- **Job:** carry three electronic units in a control box on the mast of a glass lifter, so that they can be taken out together for repair.
- **Way in:** the box's opening, 228 x 252 mm. Behind it an alarm and an aerial, each 22 mm thick, hang from the box's roof, 84 mm to either side of the panel's centre. They reach down to 99 mm and 119 mm above that centre.
- **Fixing to the mast:** four M8 screws through the box's back, 28 mm to each side of the panel's centre and 72 mm above and below it. Their heads are 14 mm across and must stay reachable with the units in place. Nothing else holds the box to the mast.
- **Units, each on two M4 x 8 screws at mid-height, through feet 4 mm thick:** traction controller, 156 x 100 mm, screws 170 apart, 1.1 kg; load limiter, 120 x 44 mm, screws 132 apart; radio receiver, 52 x 44 mm, screws 64 apart.
- **Surroundings:** travel over rough floors; dry inside.
- **Number:** 200 a year.

At 226 x 250 mm with 5 mm corners, the panel uses nearly the whole opening and still passes with 1 mm to spare on each side. Its upper edge, 125 mm up, would meet the alarm by 26 mm and the aerial by 6 mm, so these two go in after the panel and come out of the roof before it.

The four M8 heads decide the layout. They lie in two rows, 72 mm above and below the middle, so the units go into the three bands that remain: the receiver 102 mm up, the controller 5 mm below the middle and the limiter 102 mm down. No unit covers a head, so the panel can be unscrewed with its equipment attached. The same screws hold the box, which comes loose from the mast with the panel: it must be held up until they are back in.

The plate is 4.76 mm S235. An M4 x 8 screw reaches 4 mm into it through a unit's foot and gets almost six turns of thread, so no nuts are needed behind, where the panel lies flat on the box. Laser cutting makes the outline and all ten holes in one setting. The M8 holes are 9 mm; the six small ones are tapped.

The model, in build123d:

```python
"""Drive panel."""

import math
from build123d import *

T5 = 4.76
CLEAR = {3: 3.4, 4: 4.5, 5: 5.5, 6: 6.6, 8: 9, 10: 11, 12: 13.5, 16: 17.5, 20: 22}
BOX_SCREWS = [(x, y) for x in (-28, 28) for y in (-72, 72)]
GEAR_PANEL = (226, 250)
CONTROLLER_AT, LIMITER_AT, RECEIVER_AT = (0, -5), (0, -102), (0, 102)
CONTROLLER_EARS, LIMITER_EARS, SMALL_EARS = 85, 66, 32
CUT = Mode.SUBTRACT


def outline(*corners, bevel=False):
    """A face through corners (x, y), or (x, y, radius) where they are rounded or bevelled."""
    points, ends = [Vector(*c[:2]) for c in corners], []
    for k, corner in enumerate(corners):
        here, size = points[k], corner[2] if len(corner) > 2 else 0
        back, on = (points[k - 1] - here).normalized(), (points[(k + 1) % len(points)] - here).normalized()
        half = math.radians(back.get_angle(on) / 2)
        leg = size if bevel else size / math.tan(half)
        middle = here + (back + on).normalized() * (size / math.sin(half) - size) if size and not bevel else None
        ends.append((here + back * leg, middle, here + on * leg))
    edges = []
    for (a, middle, b), (after, _, _) in zip(ends, ends[1:] + ends[:1]):
        if (a - b).length > 1e-6:
            edges.append(Edge.make_three_point_arc(a, middle, b) if middle else Edge.make_line(a, b))
        if (b - after).length > 1e-6:
            edges.append(Edge.make_line(b, after))
    face = Face(Wire(edges))
    return face if face.normal_at().Z > 0 else -face


def oblong(x0, x1, y0, y1, radius=0):
    return outline((x0, y0, radius), (x1, y0, radius), (x1, y1, radius), (x0, y1, radius))


def centred(width, height, radius=0, at=(0, 0)):
    return oblong(at[0] - width / 2, at[0] + width / 2, at[1] - height / 2, at[1] + height / 2, radius)


def disc(diameter, at=(0, 0)):
    return Face(Wire.make_circle(diameter / 2, Plane(origin=at)))


def flat(shapes, *holes, windows=()):
    """The sketch of a plate: its shapes, less holes (diameter, places) and windows."""
    with BuildSketch() as sketch:
        add(shapes)
        for diameter, places in holes:
            add([disc(diameter, at) for at in places], mode=CUT)
        for window in windows:
            add(window, mode=CUT)
    return sketch.sketch


DRIVEGEAR_SCREWS = [(x + side * ear, y) for (x, y), ear in ((CONTROLLER_AT, CONTROLLER_EARS), (LIMITER_AT, LIMITER_EARS), (RECEIVER_AT, SMALL_EARS)) for side in (-1, 1)]

with BuildPart() as part:
    extrude(flat(centred(*GEAR_PANEL, 5), (CLEAR[8], BOX_SCREWS), (4, DRIVEGEAR_SCREWS)), T5)

result = part.part
```
